Between the rear of a servo motor and the 3 mm steel floor plate of its connector cap, a seal must keep out dust and splashes to IP54. The motor's flat rear is an octagon 146 mm across flats, and the plate has a 100 mm opening for the plugs. From the motor's axis, M5 screws pass at (−20, ±62) and (44, ±44) mm, and an M6 earth screw at (−44, −44) mm. Oil may drip on it, and the cap is opened for repairs. Each robot has three, so 1,800 are used yearly.

Both faces are flat and four screws press them together, so a thin flat gasket is enough. NBR stands the oil. At 1 mm it evens out small faults without letting the plate bow much between the screws.

The outside is a plain circle of 146 mm, which reaches the octagon's flats without sticking out. The inside matches the plate's 100 mm opening, so nothing hangs over the plugs. That leaves a band 23 mm wide.

The M5 holes are 5.5 mm and the earth hole 6.6 mm. The narrowest rubber outside a hole is about 5 mm, so every hole is closed all round. Laser cutting from sheet needs no tool and holds the hole pattern.

The model, in CadQuery:

```python
"""Main motor gasket."""

import cadquery as cq

MOTOR_FLATS = 146
MOTOR_CAP_SCREWS = [(-20, 62), (-20, -62), (44, 44), (44, -44)]
THIN_GASKET = 1
MOTOR_EARTH = (-44, -44)


result = (
    cq.Workplane("XY")
    .circle(MOTOR_FLATS / 2)
    .circle(50)
    .pushPoints(MOTOR_CAP_SCREWS)
    .circle(2.75)
    .pushPoints([MOTOR_EARTH])
    .circle(3.3)
    .extrude(THIN_GASKET)
)
```
